Cables enter a robot's base through a cast box with a bolted steel plate over its mouth. Design the seal between the box's milled face and that plate.

- Datum: centre of the box's opening, x across, y up.
- Opening: 218 x 110 mm with 10 mm corners.
- Plate: 247 x 133 mm, 3 mm thick, centred on the datum.
- Eight M5 screws at (±115, ±61) and (±40, ±61).
- Dust and hose water stay out (IP56); grease may touch the seal.
- The plate comes off for service and must sit firmly while heavy plugs are pushed in.
- 0 to 40 °C; 300 a year.

Both faces are flat and the plate has to sit firmly, so the seal should be thin and solid. I choose 1 mm NBR sheet, which stands grease. It is meant to be squeezed to 0.85 mm.

The window repeats the 218 x 110 mm opening with its 10 mm corners, so no rubber hangs where cables are drawn past. Outside it measures 244 x 133 mm: level with the plate at top and bottom, and 1.5 mm inside it at the sides. The ten holes are 5.5 mm.

The narrow places are at the screws, with 3.25 mm of rubber toward the opening and 2.75 mm toward the edge. With the eight screws alone the sides would have 122 mm between screws, and a sum says that they would not hold. To squeeze NBR with a modulus of 5 N/mm² by 0.15 mm takes about 0.75 N/mm², or 10 N per mm of each 13 mm wide side. The two sides together would bow the 3 mm plate by 5 x 20 x 122⁴ / (384 x 210000 x 556) = 0.5 mm, even with its full width counted. So the gasket would lie almost loose in the middle of each side and miss IP56. That is why it has two more holes, for M5 screws at (±115, 0). I ask the designers of box and plate for the rest: a thread 10 mm deep in the box and a 5.5 mm hole in the plate at each place. Even if only the 20 mm of plate beside its cut-outs carries the load of a side, it then bows by 10 x 61⁴ / (185 x 210000 x 45) = 0.08 mm, and the sides stay squeezed. The longest gaps are now the 75 to 80 mm at top and bottom. There a strip of 26.5 mm bows by 8.6 x 75⁴ / (185 x 210000 x 60) = 0.12 mm at worst, which leaves the least squeeze, so that is where I would look first in the water test. Laser cutting gives the shape straight from the sheet.

The model, in OpenSCAD:

```openscad
// Box gasket.

$fn = 96;

BOX_W = 250;
BOX_LOW = 10;
BOX_TOP = 146;
BOX_OPENING = [218, 110, 10];  // length, width, corner radius
BOX_H = BOX_TOP - BOX_LOW;
BOX_THREADS = concat(corners(115, 61), corners(40, 61), [[115, 0], [-115, 0]]);  // the last two keep the sides squeezed
GASKET_T = 1;
GASKET_EDGE = [BOX_W - 6, BOX_H - 3, 5];
GASKET_HOLE = 5.5;

function corners(x, y) = [[x, y], [-x, y], [-x, -y], [x, -y]];

module oblong(length, width, radius) {
    offset(r = radius)
        square([length - 2 * radius, width - 2 * radius], center = true);
}

linear_extrude(height = GASKET_T)
    difference() {
        oblong(GASKET_EDGE[0], GASKET_EDGE[1], GASKET_EDGE[2]);
        for (p = BOX_THREADS)
            translate(p) circle(d = GASKET_HOLE);
        oblong(BOX_OPENING[0], BOX_OPENING[1], BOX_OPENING[2]);
    }
```
